A scrubbing robot's 510 mm disc brush needs a cover that keeps its spray in. Heights are from the floor, on the brush's axis. The brush's back ends at 243 mm radius and 50 mm height, and rocks by 2.5 degrees. A 4 mm steel yoke lies on the cover at 78 mm, under a gearmotor held by four M8 screws on a 48 mm radius; their 8 mm heads sit below the cover, over a turning flange whose top is at 62 mm. A 44 mm hub reaches up to 76 mm. Outside, a 3 mm rubber curtain overlaps the cover by 20 mm and is squeezed on by a band. A water nozzle with an M10x1 thread must drip into a gutter in the brush between 88 and 118 mm radius. Detergent wets everything, and 300 covers are made a year.

This is a round, shallow shell, and 300 a year is too few for a press tool. I spin it from 3 mm DC01, which flows easily over a mandrel, and powder-coat it against the detergent.

The outside radius is 262 mm, a little more than the brush's 255. The rim comes down to 36 mm. An inside corner of 18 mm suits spinning and still leaves 21 mm of straight wall, enough for the curtain's 20 mm under its band. When the brush rocks, its back rises by about 11 mm to 61, well below the underside at 75.

A 56 mm hole in the middle clears the hub. The four 9 mm holes let the motor's screws clamp the dish to the yoke, and their heads end 5 mm above the turning flange. The nozzle is tapped in at 104 mm radius, over the gutter. These five small holes are drilled in a jig after spinning.

The part in CadQuery (millimetres):

```python
"""Brush dish."""

import cadquery as cq

DISH_R, DISH_T, DISH_TOP, DISH_LOW, DISH_CORNER, DISH_HOLE = 262, 3, 78, 36, 18, 56
NOZZLE = (-102, 20)

r, top = DISH_R - DISH_T, DISH_TOP - DISH_T
dish = (
    cq.Workplane("XZ")
    .moveTo(DISH_HOLE / 2, top)
    .lineTo(r - DISH_CORNER, top)
    .tangentArcPoint((r, top - DISH_CORNER), relative=False)
    .lineTo(r, DISH_LOW)
    .lineTo(DISH_R, DISH_LOW)
    .lineTo(DISH_R, top - DISH_CORNER)
    .tangentArcPoint((r - DISH_CORNER, DISH_TOP), relative=False)
    .lineTo(DISH_HOLE / 2, DISH_TOP)
    .close()
    .revolve(360, (0, 0, 0), (0, 1, 0))
)

face = cq.Workplane("XY", origin=(0, 0, DISH_TOP))
dish = dish.copyWorkplane(face).polarArray(48, 45, 360, 4).hole(9)
dish = dish.copyWorkplane(face).pushPoints([NOZZLE]).hole(10)

result = dish
```
